In an industrial arm, this part carries the first joint's actuator above the base. Heights are from the base's top face.
- Below: a 200 mm bore in the base, twelve M6 threads on a 233 mm circle, and a 6 mm dowel on that circle.
- Above: the actuator's flange, 190 mm across, seats at 67 mm. Twelve M6 screws on a 178 mm circle and one 6 mm dowel hold it.
- The actuator's body, 164 mm across, hangs down from that seat to 2 mm below the base's top.
- Seen from above, anticlockwise, the base's dowel is at 90 degrees and the actuator's at 0. On both circles the screws start at 15 degrees and are 30 apart.
- A threaded hole through the part's side, at 98 degrees and 34 mm up, takes an M8 screw plug, 8 mm long.
- A turning link ends 2 mm above the seat.
- Torque about the axis reaches 1,070 N m, with tilting of the same size.
- The part must come off the base again after years in oil mist.
- 500 are needed a year.

This is a round, stiff spacer with two machined seats, so it is sand cast in iron and turned from both ends.

A 248 mm flange, 13 mm thick, takes the base screws. At a friction of 0.15 each must clamp 1,070 / (12 x 0.15 x 0.1165) = 5.1 kN, which suits an M6. Their heads sink 6.5 mm, so they lie below the surface. Two further holes in the flange take jacking screws, which lift the ring off a stuck pilot.

The pilot is 5 mm deep with 0.12 mm of play in the 200 mm bore. Above the flange the body is 209 mm across. Its bore fits the actuator only over the top 18 mm, then opens to 188 mm, so a short length is finished closely and the wall below is 10.5 mm. The top land, 22.5 mm wide, has room for the M6 threads. An M8 threaded hole goes through the side into the room round the actuator, so its screw plug must be in place to keep the oil mist out.

The part in CadQuery (millimetres):

```python
"""J1 ring."""

import math
import cadquery as cq

PITCH = {2.5: 0.45, 3: 0.5, 4: 0.7, 5: 0.8, 6: 1, 8: 1.25}
CLEAR = {2.5: 2.7, 3: 3.4, 4: 4.5, 5: 5.5, 6: 6.6, 8: 9}
HEAD = {2.5: 4.5, 3: 5.5, 4: 7, 5: 8.5, 6: 10, 8: 13}  # ISO 4762
PILOT_PLAY = 0.12
LEAD_IN = 0.5
DOWEL_DEPTH = 7
FRAME_DOWEL = (90,)
BODY, SEAT, MOUNT_CIRCLE, MOUNT_ANGLES, MOUNT_SCREW, DOWEL = 164, 12, 178, range(15, 360, 30), 6, 6
J1_SEAT = 165
J1_TURN = 270
BASE_TOP = 98
BASE_BORE = 200
RING_D, RING_T, RING_BODY, RING_CIRCLE, RING_ANGLES, RING_SEAT = 248, 13, 209, 233, range(15, 360, 30), 6.5
RING_JACKS, RING_PLUG = (60, 240), (98, 34)


def polar(d, angles):
    return [(d / 2 * math.cos(math.radians(t)), d / 2 * math.sin(math.radians(t))) for t in angles]


def radial(d, angle, z):
    """A place on a cylinder, looking outward."""
    x, y = polar(d, [angle])[0]
    return cq.Plane(origin=(x, y, z), xDir=(0, 0, -1), normal=(x, y, 0))


def chamfered(points):
    """The outline with each corner (r, z, chamfer) cut off."""
    out = []
    for before, here, after in zip(points[-1:] + points, points, points[1:] + points[:1]):
        for other in (before, after) if len(here) == 3 else ():
            share = here[2] / math.dist(here[:2], other[:2])
            out.append((here[0] + (other[0] - here[0]) * share, here[1] + (other[1] - here[1]) * share))
        if len(here) == 2:
            out.append(here)
    return out


top = J1_SEAT - BASE_TOP
profile = chamfered([(BASE_BORE / 2 - 6, -5), ((BASE_BORE - PILOT_PLAY) / 2, -5, LEAD_IN), ((BASE_BORE - PILOT_PLAY) / 2, 0), (RING_D / 2, 0, 0.5), (RING_D / 2, RING_T, 1),
                     (RING_BODY / 2 + 5, RING_T), (RING_BODY / 2 + 5, RING_T + 3), (RING_BODY / 2, RING_T + 6), (RING_BODY / 2, top, 1),
                     (BODY / 2, top, LEAD_IN), (BODY / 2, top - 18), (BASE_BORE / 2 - 6, top - 24)])

ring = cq.Workplane("XZ").polyline(profile).close().revolve(360, (0, 0), (0, 1))

# flange: screws, dowel and jacking holes
ring = (
    ring.copyWorkplane(cq.Workplane("XY", origin=(0, 0, RING_T)))
    .pushPoints(polar(RING_CIRCLE, RING_ANGLES))
    .cboreHole(CLEAR[6], HEAD[6] + 1, RING_T - RING_SEAT, RING_T)
    .pushPoints(polar(RING_CIRCLE, FRAME_DOWEL + RING_JACKS))
    .hole(6, RING_T)
)

# plug hole through the wall
ring = ring.cut(cq.Workplane(radial(RING_BODY, *RING_PLUG)).circle(8 / 2).extrude(-15))

# what the actuator's frame asks of the face that carries it:
# blind threads, with two pitches of core hole under them,
# and a blind dowel hole, with room under the reamer
mounts = polar(MOUNT_CIRCLE, [t + J1_TURN for t in MOUNT_ANGLES])
dowels = polar(MOUNT_CIRCLE, [t + J1_TURN for t in FRAME_DOWEL])
ring = (
    ring.copyWorkplane(cq.Workplane("XY", origin=(0, 0, top)))
    .pushPoints(mounts)
    .hole(MOUNT_SCREW, SEAT + 1)
    .pushPoints(mounts)
    .hole(MOUNT_SCREW - PITCH[MOUNT_SCREW], SEAT + 1 + 2 * PITCH[MOUNT_SCREW])
    .pushPoints(dowels)
    .hole(DOWEL, DOWEL_DEPTH)
    .pushPoints(dowels)
    .hole(DOWEL - 0.2, DOWEL_DEPTH + 0.6)
)

result = ring
```
